- The fingers hold this piece to move the pointed arm of a crystal detector.
- Datum: the shoulder at the arm's end, 8 mm across.
- An M3 stud, 8 mm long, stands out of the shoulder. The knob must come up against the shoulder and not unscrew in use.
- The arm carries the radio signal, so the hand must be kept off its metal.
- Movements are small and light: the point presses on the crystal with hundredths of a newton. Extra weight at the arm's end makes it sag.
- Nothing limits the room outwards.
- 400 a year.

A hand on the metal would disturb the signal, and weight would pull the arm down, so the knob is phenolic laminate rod, an insulator of about 2 g at this size. Brass would weigh six times as much. At 400 a year it is simply turned, knurled and tapped.

It is 13.5 mm across and 11 mm long, enough for two fingertips, with 30 knurled grooves and chamfered ends. It overlaps the 8 mm shoulder by 2.75 mm all round, which helps to keep fingers off the arm.

The hole is blind, so no metal shows at the end. Its M3 thread is 8.8 mm deep for the 8 mm stud, and the drilling goes on to 9.6 mm to give the tap room; 1.4 mm of laminate closes the end. The knob therefore seats on the shoulder before the stud bottoms. A drop of thread lock keeps it there.

CAD program (CadQuery, mm):

```python
"""Arm knob."""

import math

import cadquery as cq

PITCH = {3: 0.5, 4: 0.7, 5: 0.8, 8: 1.25}
ARM_KNOB_D, ARM_KNOB_L, ARM_TAPPED, ARM_DRILLED = 13.5, 11, 8.8, 9.6


def rod(d, z0, z1):
    return cq.Workplane("XY", origin=(0, 0, z0)).circle(d / 2).extrude(z1 - z0)


def knurl(d, z0, z1, teeth, depth=0.25):
    return (
        cq.Workplane("XY", origin=(0, 0, z0))
        .polarArray(d / 2, 0, 360, teeth)
        .polygon(4, depth * 1.41 * math.sqrt(2))
        .extrude(z1 - z0)
    )


result = (
    rod(ARM_KNOB_D, 0, ARM_KNOB_L)
    .faces("|Z")
    .edges()
    .chamfer(0.5)
    .cut(rod(3, 0, ARM_TAPPED))
    .cut(rod(3 - PITCH[3], 0, ARM_DRILLED))
    .cut(knurl(ARM_KNOB_D, 0, ARM_KNOB_L, 30))
)
```
